Needed: the bottom front member of a cabinet with sliding doors, 400 a year. Heights are from the cabinet's underside, depths from the centre plane of the front frame, and lengths from the middle.

- It fits between corner posts 1,272 mm apart. Their peg holes, 8.1 mm across, lie on the centre plane at heights 15 and 48.
- Two uprights, 22 mm thick, stand on it at 318 mm each side. Each has two 8 mm pegs on the centre plane, 10 mm either side of its middle.
- A 12 mm floor panel meets it 11 mm behind the plane, with its upper face at height 63. The panel's front edge needs support.
- Doors slide above it, 15 to 33 mm in front of the plane, with their feet at height 65.
- Two door guides have round-ended base plates, 46 x 14 x 2.5 mm, centred 286 mm each side and 24 mm in front. They must lie flush and take 3 mm screws 17 mm either side of centre.
- The legs' faces are 41 mm in front; stay behind them.
- Load: 600 N, spread.

One spruce moulding does three jobs: frame member, ledge under the doors and seat for the floor. It is 63 mm high, level with the floor, and 49 mm deep, which brings its front 38 mm ahead of the plane, under the doors and behind the leg faces. With 600 N spread over 1,272 mm, bending is 95 Nm and the stress 2.9 MPa.

A lip 12 mm thick stands out 8 mm behind, with its top at height 51, so the 12 mm floor finishes flush. Because the section is constant, the rail is simply crosscut from the moulded length.

The router then sinks two slots 2.5 mm deep for the guide plates, with 0.2 mm to spare in length and width. Peg holes in the ends and top are 16 mm deep and bored in a jig. The front edges are rounded by 2 mm.

CAD program (CadQuery, mm):

```python
"""Lower rail. Stands forward as a ledge under the doors; the floor lies on a lip behind it."""

import cadquery as cq

WIDTH = 1400
DEPTH = 420
OVERHANG = 12
EASE = 2
LEG_W = 52
LEG_T = 15
LEG_X, LEG_Y = WIDTH / 2 - OVERHANG, DEPTH / 2 - OVERHANG
FIT = 0.2
DOWEL_L = 30
DOWEL_HOLE = 8.1
PILOT = {3: 2, 3.5: 2.3, 4: 2.6}  # by wood screw size
CASE_X = LEG_X - LEG_T
CASE_Y = LEG_Y - LEG_T
POST = LEG_W - LEG_T
INNER_X, INNER_Y = CASE_X - POST, CASE_Y - POST
FRAME_T = 22
LOWER_H = 63
LEDGE = 27
FACE_Y = -INNER_Y - FRAME_T  # front face of the uprights (stiles)
FRAME_Y = FACE_Y + FRAME_T / 2
STILE_X = 318
STILE_DOWEL_X = (-10, 10)
RAIL_DOWEL_INSET = 15
FLOOR_T = 12
FLOOR_SEAT = 8
FLOOR_LIP = 12
DOOR_T = 18
DOOR_ROOM = 4
DOOR_Y = FACE_Y - DOOR_ROOM - DOOR_T
GUIDE_X, GUIDE_L, GUIDE_W, GUIDE_T, GUIDE_SCREW_X = 286, 46, 14, 2.5, (-17, 17)  # door guide, let into the ledge
GUIDE_Y = DOOR_Y + DOOR_T / 2


def block(xs, ys, zs):
    """A box between two values on each axis."""
    size = [b - a for a, b in (xs, ys, zs)]
    return cq.Workplane(origin=(xs[0], ys[0], zs[0])).box(*size, centered=False)


def both(size):
    return -size / 2, size / 2


def rail_dowels(height):
    """Heights of the two dowels in a rail's end."""
    return RAIL_DOWEL_INSET, height - RAIL_DOWEL_INSET


STILE_DOWELS_X = [s * STILE_X + x for s in (-1, 1) for x in STILE_DOWEL_X]

seat = LOWER_H - FLOOR_T
dowel_depth = DOWEL_L / 2 + 1

rail = (
    block(both(2 * INNER_X), (-FRAME_T / 2 - LEDGE, FRAME_T / 2), (0, LOWER_H))
    .faces("<Y").edges("|X").fillet(EASE)
    .union(block(both(2 * INNER_X), (0, FRAME_T / 2 + FLOOR_SEAT), (seat - FLOOR_LIP, seat)))
)

# dowel holes in the ends
for s in (-1, 1):
    rail = (
        rail.copyWorkplane(cq.Workplane("YZ", origin=(s * INNER_X, 0, 0)))
        .pushPoints([(0, z) for z in rail_dowels(LOWER_H)])
        .circle(DOWEL_HOLE / 2)
        .cutBlind(-s * dowel_depth)
    )

# dowel holes for the stiles
rail = (
    rail.copyWorkplane(cq.Workplane("XY", origin=(0, 0, LOWER_H)))
    .pushPoints([(x, 0) for x in STILE_DOWELS_X])
    .circle(DOWEL_HOLE / 2)
    .cutBlind(-dowel_depth)
)

# door guides and their screws
rail = (
    rail.copyWorkplane(cq.Workplane("XY", origin=(0, GUIDE_Y - FRAME_Y, LOWER_H)))
    .pushPoints([(x, 0) for x in both(2 * GUIDE_X)])
    .slot2D(GUIDE_L + FIT, GUIDE_W + FIT)
    .cutBlind(-GUIDE_T)
    .copyWorkplane(cq.Workplane("XY", origin=(0, GUIDE_Y - FRAME_Y, LOWER_H - GUIDE_T)))
    .pushPoints([(x + dx, 0) for x in both(2 * GUIDE_X) for dx in GUIDE_SCREW_X])
    .circle(PILOT[3] / 2)
    .cutBlind(-15)
)

result = rail
```
